- Link between an arm's fork and its rolling forearm. Datum: elbow axis y, fork's middle, x rearward, z up.
- Fork gap: 116.
- Elbow reducer enters from +y: body 86 across, output face y 31, pilot 64, eight M8 on 42; peak 178 N m.
- Opposite bearing, 72 x 12, from y -56 inward. It must not fight the reducer; cables pass through it.
- Roll reducer on z 40: input face x -59, pilot 75, flange 90 x 18, twelve M3 on 84; tilted with 145 N m. The forearm turns from x -81.5.
- Roll motor, 40 square, 106 long, belt driven: axis y -6, z -11. Its plate bears at x -25.5, M4 at (y, z) (9, -40), (-21, -40), (-33, -23).
- Rear cover at x 73: M4 at y ±49.5, z -58 and 71.5.
- Cable holder at x 55: M4 at y 33, z 30 and 50.
- Accessories: M4 at x -58 and 36, y ±41, z 93.
- Zeroing: with the forearm square to the arm, a 4 mm pin comes through the fork's -y cheek at x 28, z -46. For the roll, the forearm's rim has a 4 mm notch at y 46, z 40, to be matched by one in the housing.
- Oil mist; 400 a year.

Two joints cross here at right angles, with a motor and a cable loom between them. A hollow casting does this in one piece: A356, sand cast on one core, painted, with walls of about 5 to 6 mm. It is 112 wide, which leaves 2 to the fork on each side.

The elbow reducer's output bolts to a wall 8 thick, reached through the opposite bore. That bore then takes the bearing. Its seat has 0.03 of play, and the ring is bedded in compound, so the reducer alone sets the axis.

The roll reducer sits in a round nose 98 across, on a deck 8 thick that gives its M3 screws full thread. The motor's plate needs a flat seat deep inside, so it rests on three spot-faced bosses instead of a whole milled ledge. Motor and belt go in from the rear through a window in an 8 mm bulkhead, which also stiffens the open end and carries the cable holder.

The model, in FreeCAD:

```python
"""Elbow housing."""

import math
import FreeCAD as App
import Part
from FreeCAD import Vector

X, Y, Z = Vector(1, 0, 0), Vector(0, 1, 0), Vector(0, 0, 1)
ELBOW_OFFSET = 40
DRAFT = 0.02  # a little over one degree
STOCK = 2.5  # on machined faces of castings
LEAD_IN = 0.5
PITCH = {3: 0.5, 4: 0.7, 5: 0.8, 6: 1, 8: 1.25, 10: 1}  # of tapped holes; M10, which this part doesn't use, is a fine thread
CLEAR = {3: 3.4, 4: 4.5, 5: 5.5, 6: 6.6, 8: 9, 10: 11}
PLATE_T = 5
M150 = {"shaft": 25}
G25 = {"flange_t": 10, "body_d": 86, "out_d": 64, "length": 46, "out_pcd": 42, "out_count": 8, "out_screw": 8}
H20 = {"flange_d": 90, "pilot": 75, "length": 25, "pcd": 84, "count": 12, "screw": 3, "shaft": 21.5}
BEARINGS = {"6910": (50, 72, 12)}
GRIPS = {"6910": (0.008, -0.03)}
SEATS = {name: BEARINGS[name][1] - seat for name, (_, seat) in GRIPS.items()}
SEAT_DEPTHS = {name: width + 0.5 for name, (_, _, width) in BEARINGS.items()}  # a support bearing finds its own depth, so that the reducer alone locates the link
P44_MOTOR = {"width": 8.5, "flange_d": 45}
J4_CENTRES = 51
LEDGE_SET_BACK = 1.5
FORK_FLOOR = 67
ELBOW_HALF, ELBOW_R, ELBOW_WALL = 56, 64, 5
ELBOW_FRONT, ELBOW_REAR, ELBOW_TOP = -76, 73, 89
ELBOW_NOSE, ELBOW_NOSE_R = -80, 49
ELBOW_PADS, ELBOW_PAD_TOP, ELBOW_PAD_Y = (-58, 36), 93, 41
ELBOW_COVER_TOP = 78
BULKHEAD, BULKHEAD_T, BULKHEAD_WINDOW = 55, 8, (-47, 22, -56, 70, 17)  # the J4 motor and belt go in by the window
J4_DECK_T, J4_BELT_TILT, J4_LEDGE_T, J4_BOSS_D = 8, 7, 7, 10  # the J4 reducer sits in the nose, and its motor's plate on three bosses of a ledge
J3_BOSS = 104, 72, 6.5  # round the J3 reducer: diameter, face, height of the cone
LOOM_HOLDER_SCREWS = [(33, -10), (33, 10)]
NECK_SEAT = -84
J3_ZERO = (28, -46)
J4_ZERO = 0.5


def frame(origin, x_dir, z_dir):
    """The placement of a plane with this origin, x direction and normal."""
    return App.Placement(origin, App.Rotation(x_dir, z_dir.cross(x_dir), z_dir, "ZXY"))


XZ = frame(Vector(0, 0, 0), X, -Y)
YZ = frame(Vector(0, 0, 0), Y, X)
J4_GEAR = frame(Vector(NECK_SEAT + H20["length"], 0, ELBOW_OFFSET), -Z - Y * math.tan(math.radians(J4_BELT_TILT)), -X)
J4_MOTOR = frame(J4_GEAR.multVec(Vector(J4_CENTRES, 0, P44_MOTOR["width"] - LEAD_IN - H20["shaft"] - M150["shaft"])), Z, -X)
J3_OUT = frame(Vector(0, FORK_FLOOR + G25["flange_t"] - G25["length"], 0), X, -Y)
J4_SLOTS = [(-29, 15), (-29, -15), (-12, -26.5)]


def outline(circles, plane, height, inset=0.0):
    """A wire of arcs on circles (x, y, r), taken counter-clockwise, and the tangents between them."""
    turns = []
    for (x0, y0, r0), (x1, y1, r1) in zip(circles, circles[1:] + circles[:1]):
        turns.append(math.atan2(y1 - y0, x1 - x0) - math.acos((r0 - r1) / math.hypot(x1 - x0, y1 - y0)))
    arcs = []
    for (x, y, r), start, end in zip(circles, turns[-1:] + turns, turns):
        radius = r - inset
        middle = start + ((end - start) % math.tau) / 2
        arcs.append([plane.multVec(Vector(x + radius * math.cos(a), y + radius * math.sin(a), height)) for a in (start, middle, end)])
    edges = []
    for arc, following in zip(arcs, arcs[1:] + arcs[:1]):
        edges += [Part.Arc(*arc).toShape(), Part.LineSegment(arc[2], following[0]).toShape()]
    return Part.Wire(edges)


def rect(x0, x1, y0, y1, r):
    return [(x0 + r, y0 + r, r), (x1 - r, y0 + r, r), (x1 - r, y1 - r, r), (x0 + r, y1 - r, r)]


def prism(circles, plane, low, high, inset=0.0):
    return Part.Face(outline(circles, plane, low, inset)).extrude(plane.Rotation.multVec(Z) * (high - low))


def across(circles, y0, y1, inset=0.0):
    """A side outline drawn straight from y0 to y1."""
    return prism(circles, XZ, -y1, -y0, inset)


def drafted(circles, y0, y1, true_at):
    """A side outline drawn from y0 to y1, with draft from the parting at y = 0. It has its own size at y = true_at."""
    return Part.makeLoft([outline(circles, XZ, -y, (abs(y) - true_at) * DRAFT) for y in (y0, 0, y1)], True, True)


def turned(profile, plane):
    """The solid of (radius, height) points revolved about the plane's z."""
    points = [plane.multVec(Vector(r, 0, z)) for r, z in profile]
    face = Part.Face(Part.makePolygon(points + points[:1]))
    solid = face.revolve(plane.Base, plane.Rotation.multVec(Z), 360)
    if solid.Volume < 0:
        solid.reverse()
    return solid


def rod(d, plane, low, high):
    return Part.makeCylinder(d / 2, high - low, plane.multVec(Vector(0, 0, low)), plane.Rotation.multVec(Z))


def block(x0, x1, y0, y1, z0, z1):
    return Part.makeBox(abs(x1 - x0), abs(y1 - y0), abs(z1 - z0), Vector(min(x0, x1), min(y0, y1), min(z0, z1)))


def soften(shape, radius, half):
    """Rounds the outlines of the flat ends at y = -half and y = half."""
    return shape.makeFillet(radius, [e for e in shape.Edges if abs(abs(e.CenterOfMass.y) - half) < 0.001])


def polar(r, angle):
    return r * math.cos(math.radians(angle)), r * math.sin(math.radians(angle))


def spots(plane, points):
    return [plane.multVec(Vector(x, y, 0)) for x, y in points]


def ring(plane, pcd, count, start=0):
    return spots(plane, [polar(pcd / 2, start + 360 * k / count) for k in range(count)])


def hole_profile(kind, d, depth, through, above):
    r = d / 2
    if kind == "seat":
        return [(0, above), *([(r + LEAD_IN, above)] if above else []), (r + LEAD_IN, 0), (r, -LEAD_IN), (r, -depth), (0, -depth)]
    if through or kind == "relief":
        end = -depth - (1 if through else 0)
        return [(0, above), (r, above), (r, end), (0, end)]
    core, spare = (r - PITCH[d] / 2, 2 * PITCH[d]) if kind == "tap" else (r - 0.1, 1)
    return [(0, above), (r, above), (r, -depth), (core, -depth), (core, -depth - spare), (0, -depth - spare - 0.6 * core)]


def holes(kind, d, depth, points, out, through=False, above=0):
    """The tools for a row of holes that open towards out."""
    profile = hole_profile(kind, d, depth, through, above)
    return [turned(profile, App.Placement(point, App.Rotation(Z, out))) for point in points]


ELBOW_BACK = frame(Vector(ELBOW_REAR, 0, 0), Y, X)
ELBOW_BAY = rect(-50, 50, -59.5, ELBOW_COVER_TOP - 5, 19)
ELBOW_SCREWS = [(s * (ELBOW_HALF - 6.5), z) for s in (-1, 1) for z in (-ELBOW_R + 6, ELBOW_COVER_TOP - 6.5)]
J4_AXIS = frame(Vector(0, 0, ELBOW_OFFSET), Z, -X)
J3_AXIS = frame(Vector(0, 0, 0), X, Y)
J3_WALL, ELBOW_SLOT_Z = 8, ELBOW_TOP + 1.2
J4_RECESS, J4_LEDGE = H20["flange_d"] + 0.5, frame(J4_MOTOR.multVec(Vector(0, 0, PLATE_T)), Z, -X)
ELBOW_HOLDER = frame(Vector(BULKHEAD, 0, ELBOW_OFFSET), Y, X)
ELBOW_HOLES = {
    "reducer relief": holes("relief", G25["body_d"] + 4, ELBOW_HALF - J3_OUT.Base.y - 3, [Vector(0, ELBOW_HALF, 0)], Y, above=1),
    "J3 pilot": holes("seat", G25["out_d"], 3, [J3_OUT.multVec(Vector(0, 0, -3))], Y),
    "J3 output holes": holes("drill", CLEAR[G25["out_screw"]], J3_WALL, ring(J3_OUT, G25["out_pcd"], G25["out_count"]), Y, True),
    "J3 bearing seat": holes("seat", SEATS["6910"], SEAT_DEPTHS["6910"], [Vector(0, -ELBOW_HALF, 0)], -Y, above=1),
    "J3 screw seat": holes("relief", 57, 0, [J3_OUT.multVec(Vector(0, 0, J3_WALL))], -Y, above=STOCK + 0.5),
    "J3 zero hole": holes("ream", 4, 5, [Vector(J3_ZERO[0], -ELBOW_HALF, J3_ZERO[1])], -Y),
    "J4 zero notch": holes("relief", 4, 3, [Vector(ELBOW_NOSE, ELBOW_NOSE_R + J4_ZERO, ELBOW_OFFSET)], -X),
    "J4 reducer recess": holes("relief", J4_RECESS, J4_GEAR.Base.x - ELBOW_NOSE, [Vector(ELBOW_NOSE, 0, ELBOW_OFFSET)], -X),
    "J4 reducer pilot": holes("seat", H20["pilot"], J4_DECK_T + 0.5, [J4_GEAR.Base], -X),
    "J4 reducer threads": holes("tap", H20["screw"], J4_DECK_T, ring(J4_GEAR, H20["pcd"], H20["count"], start=180 / H20["count"]), -X, True),
    "motor plate seats": holes("relief", J4_BOSS_D + 2, 0, spots(J4_LEDGE, J4_SLOTS), X, above=STOCK + 1),
    "motor plate threads": holes("tap", 4, J4_LEDGE_T + LEDGE_SET_BACK, spots(J4_LEDGE, J4_SLOTS), X, True),
    "holder threads": holes("tap", 4, BULKHEAD_T, spots(ELBOW_HOLDER, LOOM_HOLDER_SCREWS), X, True),
    "cover threads": holes("tap", 4, 9, spots(ELBOW_BACK, ELBOW_SCREWS), X),
    "accessory threads": holes("tap", 4, 5, [Vector(x, s * ELBOW_PAD_Y, ELBOW_PAD_TOP) for x in ELBOW_PADS for s in (-1, 1)], Z),
}


def elbow_outline(rear):
    return [(0, 0, ELBOW_R), (rear - 10, 10 - ELBOW_R - 0.5, 10), (rear - 10, ELBOW_COVER_TOP - 12, 10), (30, ELBOW_TOP - 60, 60),
            (ELBOW_FRONT + 10, ELBOW_TOP - 10, 10), (ELBOW_FRONT + 20, 0, 20)]


def elbow_skin():
    nose = -ELBOW_NOSE + STOCK
    skin = soften(drafted(elbow_outline(ELBOW_REAR + 14), -ELBOW_HALF, ELBOW_HALF, ELBOW_HALF - 8), 7, ELBOW_HALF)
    skin = skin.common(drafted(rect(-150, ELBOW_REAR + STOCK, -150, 150, 5), -ELBOW_HALF - 1, ELBOW_HALF + 1, ELBOW_HALF))
    skin = skin.fuse(turned([(0, 55), (ELBOW_NOSE_R, 55), (ELBOW_NOSE_R, nose), (0, nose + 2)], J4_AXIS))
    for x in ELBOW_PADS:
        skin = skin.fuse(drafted(rect(x - 7, x + 7, ELBOW_TOP - 6, ELBOW_PAD_TOP + 1.5, 1.2), -ELBOW_PAD_Y - 7, ELBOW_PAD_Y + 7, ELBOW_PAD_Y + 7))
    return skin


def elbow_room():
    """The hollow for the J4 drive and the loom, with the bosses of J3, the deck of J4, the motor's ledge and the bulkhead left standing."""
    inner, boss_face, (boss_d, face_d, cone) = ELBOW_HALF - ELBOW_WALL - 1, J3_OUT.Base.y - J3_WALL - STOCK, J3_BOSS
    room = soften(across(elbow_outline(ELBOW_REAR + 14), -inner, inner, ELBOW_WALL - 0.5), 3, inner)
    room = room.common(block(J4_GEAR.Base.x + J4_DECK_T, BULKHEAD - BULKHEAD_T, -inner - 1, inner + 1, -ELBOW_R, ELBOW_TOP))
    room = room.cut(turned([(0, boss_face), (face_d / 2, boss_face), (boss_d / 2, boss_face + cone), (boss_d / 2, ELBOW_HALF), (0, ELBOW_HALF)], J3_AXIS))
    room = room.cut(across([(0, 0, 42), (*J3_ZERO, 6)], -ELBOW_HALF, -41))
    room = room.cut([block(ELBOW_PADS[1] - 8, BULKHEAD, s * (ELBOW_PAD_Y - 7), s * ELBOW_HALF, ELBOW_TOP - 8, ELBOW_TOP) for s in (-1, 1)])
    clear, far = -P44_MOTOR["flange_d"] / 2 - 2, LEDGE_SET_BACK + J4_LEDGE_T
    for top, edge in ((clear, ELBOW_R), (J4_SLOTS[-1][0] + 6, clear)):
        room = room.cut(block(-ELBOW_R, top, -ELBOW_HALF, edge, LEDGE_SET_BACK, far).transformed(J4_LEDGE.toMatrix()))
    room = room.cut([rod(J4_BOSS_D, frame(point, Z, -X), -STOCK, far) for point in spots(J4_LEDGE, J4_SLOTS)])
    relief_face = J3_OUT.Base.y + 3 + STOCK
    openings = [
        turned([(0, -ELBOW_HALF - 1), (33, -ELBOW_HALF - 1), (33, -38), (10, -38), (10, relief_face), (G25["body_d"] / 2 - 0.5, relief_face),
                (G25["body_d"] / 2 - 0.5, ELBOW_HALF + 1), (0, ELBOW_HALF + 1)], J3_AXIS),
        rod(J4_RECESS - 2 * STOCK, J4_AXIS, STOCK - J4_GEAR.Base.x, -ELBOW_NOSE + 6),
        rod(H20["pilot"] - 2 * STOCK, J4_GEAR, -J4_DECK_T - 1, STOCK + 1),
        prism(rect(*BULKHEAD_WINDOW), YZ, BULKHEAD - BULKHEAD_T - 1, BULKHEAD + STOCK + 1),
        prism(ELBOW_BAY, ELBOW_BACK, BULKHEAD + STOCK - ELBOW_REAR, STOCK + 3, STOCK),
    ]
    for opening in openings:
        room = room.fuse(opening)
    return room


part = elbow_skin().cut(elbow_room())
# the rear, the nose and the pads are machined flat
part = part.common(block(ELBOW_NOSE, ELBOW_REAR, -2 * ELBOW_HALF, 2 * ELBOW_HALF, -2 * ELBOW_R, ELBOW_PAD_TOP))
part = part.cut(block(ELBOW_FRONT, ELBOW_REAR, 7 - ELBOW_PAD_Y, ELBOW_PAD_Y - 7, ELBOW_SLOT_Z, ELBOW_PAD_TOP))
part = part.cut(prism(ELBOW_BAY, ELBOW_BACK, BULKHEAD - ELBOW_REAR, 0))
for tools in ELBOW_HOLES.values():
    part = part.cut(tools)

result = part.removeSplitter()
Part.show(result)
```
